This is the lining between a patient's upper arm and the hard half-shell of a motorised elbow brace. Heights count from the elbow axis; "out" is the distance from the arm's middle plane.

- The shell's inside is a cone: radius 38 mm at height 50, centred 10 behind the elbow axis and 3 out; radius 43 at 210, centred 3 behind and 2 in. On its outer side it spans 55 to 200.
- A steel bar, 22 mm wide and centred 18 mm behind the elbow axis, runs up inside the shell to height 139. Its inner face is 37 mm out.
- A 38 × 1.5 mm strap passes through two shell slots, 55 mm long and centred at height 122. They lie 54° forward and 76° rearward of the outermost line. The strap must slide freely.
- Two rivet heads, 7 mm across, stand 2.6 mm in from the shell's inside: one 48° forward of the outermost line at height 168, one 80° rearward at height 171.
- The patient must feel neither bar nor shell edges.
- It comes out for washing.
- 3,000 a year.

Soft, washable and shaped on both faces: that suggests EVA foam faced with loop fabric, pressed as one in a shut mould. It is 6 mm thick over most of the shell.

The bar would leave too little foam, as it stands inside the shell's cone. So the liner has a 24 mm wide recess for it, and the inner face is kept flat there. At least 3.5 mm of foam stays between steel and arm.

Behind both strap slots the back is relieved by 3 mm, half the thickness, and the relief runs on toward the liner's side edges. The strap slides in that gap and isn't pinched.

The two rivet heads would each press 2.6 mm into the 6 mm of foam and make a hard spot against the arm. So the back has a relief 3 mm deep and 10 to 12 mm high behind each head, which clears it by 0.4 mm and runs on to the side edge like the others. The walls lie along the mould's pull, so a relief begun at the rear head's own edge would be only 1 mm deep under its middle. The two therefore begin well before the heads, 40° forward and 62° rearward of the outermost line.

Two pockets, 1.8 mm deep, about 12 wide and 82 long, take hook-and-loop strips of 10 × 80 mm, so the liner peels out for washing. The walls of pockets and reliefs are drafted along the mould's pull. The foam runs past the shell by a few millimetres at the top and by nearly 20 at the bottom, to cover its edges. Along the shell's rear edge foam that ended flush would leave the edge uncovered, so there it runs 3 mm past too, with the reliefs carried on through it. That takes it about 1.5 mm past the cone's widest line, an undercut of less than 0.05 mm, and soft foam springs out of that.

The part in CadQuery (millimetres):

```python
"""Upper liner."""

import math
import cadquery as cq

BAR_T = 4
LEG_X, LEG_W, LEG_TOP, LEG_OUT = -18, 22, 139, 41
CUFF_LOW, CUFF_HIGH = (-10, -3, 50, 41), (-3, 2, 210, 46)  # x, y, z, radius
SHELL_WALL, UPPER_LINER_T = 3, 6
CUFF_MIDDLE, CUFF_BACK = -22, -88
LINER_EDGE = [(56, 213), (43, 206), (28, 196), (12, 187), (0, 179), (-4, 166), (-3, 145), (1, 95), (3, 72), (10, 60), (22, 51), (35, 42), (56, 30)]
REAR_LAP = 3  # the foam runs so far past the shell's rear edge, and covers it
CUFF_SLOT_Z = 122
CUFF_SLOT_L = 55
RELIEFS, RELIEF_DEPTH = (45, -62), 3  # from these angles outward the liner's back stands off the slots, and the strap runs free
RIVET_RELIEFS, RIVET_RELIEF_L = [(40, 168), (-62, 171)], 10  # angle and z: from here outward it clears the rivet heads, which stand 2.6 in from the shell
GRIPS, GRIP_Z, GRIP_L, GRIP_W, GRIP_T = (22, -44), 120, 80, 10, 1.8  # hook-and-loop strips hold the liner, which comes out to be washed
FOAM_DRAFT = 1.5


def polar(radius, degrees):
    return radius * math.cos(math.radians(degrees)), radius * math.sin(math.radians(degrees))


def cuff_circle(z):
    part = (z - CUFF_LOW[2]) / (CUFF_HIGH[2] - CUFF_LOW[2])
    return [a + (b - a) * part for a, b in zip(CUFF_LOW, CUFF_HIGH)]


def cuff_point(angle, z, off=0):
    x, y, _, radius = cuff_circle(z)
    return cq.Vector(x, y, z) + cq.Vector(*polar(radius + off, angle - 90), 0)


def cuff_cone(off):
    rings = [
        cq.Workplane(cq.Plane((x, y, z), (0, 1, 0), (0, 0, 1))).circle(radius + off).val()
        for x, y, z, radius in map(cuff_circle, (20, 225))
    ]
    return cq.Workplane(obj=cq.Solid.makeLoft(rings, True))


def behind_cuff(spare=0):
    """All that lies past the shell's back edge."""
    low, high = cuff_point(CUFF_BACK, 50), cuff_point(CUFF_BACK, 210)
    plane = cq.Plane((0, low.y - spare, low.z), (1, 0, 0), (0, high.z - low.z, low.y - high.y))
    return cq.Workplane(plane).box(300, 600, 200, centered=(True, True, False))


def cuff_trim(edge, past=0):
    """All that lies within a shell's or liner's edge, and so far past the shell's back edge."""
    plane = cq.Plane((0, 0, 0), (*polar(1, CUFF_MIDDLE - 90), 0), (*polar(1, CUFF_MIDDLE + 180), 0))
    return cq.Workplane(plane).spline(edge).close().extrude(70, both=True).cut(behind_cuff(-past))


def liner_patch(angles, z, length, depth, draft=FOAM_DRAFT):
    """So deep a patch on the upper liner's back, between two angles; its walls lie along the mould's pull."""
    low, high = ([cuff_point(angle, z + way * length / 2, -SHELL_WALL) for angle in angles] for way in (-1, 1))
    reach = 60
    # from beyond the liner's rear edge
    rear = cq.Wire.makePolygon([cq.Vector(point.x, REAR_LAP, point.z) for point in (*low, *high[::-1])], close=True)
    front = rear.offset2D(reach * math.tan(math.radians(draft)), "intersection")[0].moved(cq.Location((0, -reach, 0)))
    return cq.Workplane(obj=cq.Solid.makeLoft([rear, front], True)).cut(cuff_cone(-SHELL_WALL - depth))


def grip_angles(angle):
    half = math.degrees(GRIP_W / 2 / (cuff_circle(GRIP_Z)[3] - SHELL_WALL))
    return angle - half, angle + half


def liner_recesses():
    """The reliefs behind the strap slots and the rivet heads, and the pockets of the hook-and-loop strips."""
    places = [*[(angle, CUFF_SLOT_Z, CUFF_SLOT_L) for angle in RELIEFS], *[(angle, z, RIVET_RELIEF_L) for angle, z in RIVET_RELIEFS]]
    reliefs = [liner_patch(sorted((angle, math.copysign(90, angle))), z, length, RELIEF_DEPTH) for angle, z, length in places]
    return reliefs + [liner_patch(grip_angles(angle), GRIP_Z, GRIP_L, GRIP_T) for angle in GRIPS]


floor = LEG_OUT - BAR_T - 0.4
bar_backing = cq.Workplane("XZ").workplane(offset=floor - 3.5).rect(300, 600).extrude(50)
cavity = cuff_cone(-SHELL_WALL - UPPER_LINER_T).cut(bar_backing)

# room for the bar
inner, outer = (
    cq.Sketch().rect(LEG_W + 2 + 2 * flare, LEG_TOP + 2 + 2 * flare).vertices().fillet(4 + flare)
    for flare in (0, 10 * math.tan(math.radians(5)))
)
bar_room = (
    cq.Workplane("XZ", origin=(LEG_X, -floor, LEG_TOP / 2))
    .placeSketch(inner, outer.moved(cq.Location((0, 0, 10))))
    .loft(ruled=True)
)

liner = cuff_cone(-SHELL_WALL).cut(cavity).cut(bar_room).intersect(cuff_trim(LINER_EDGE, REAR_LAP))
for recess in liner_recesses():
    liner = liner.cut(recess)

result = liner
```
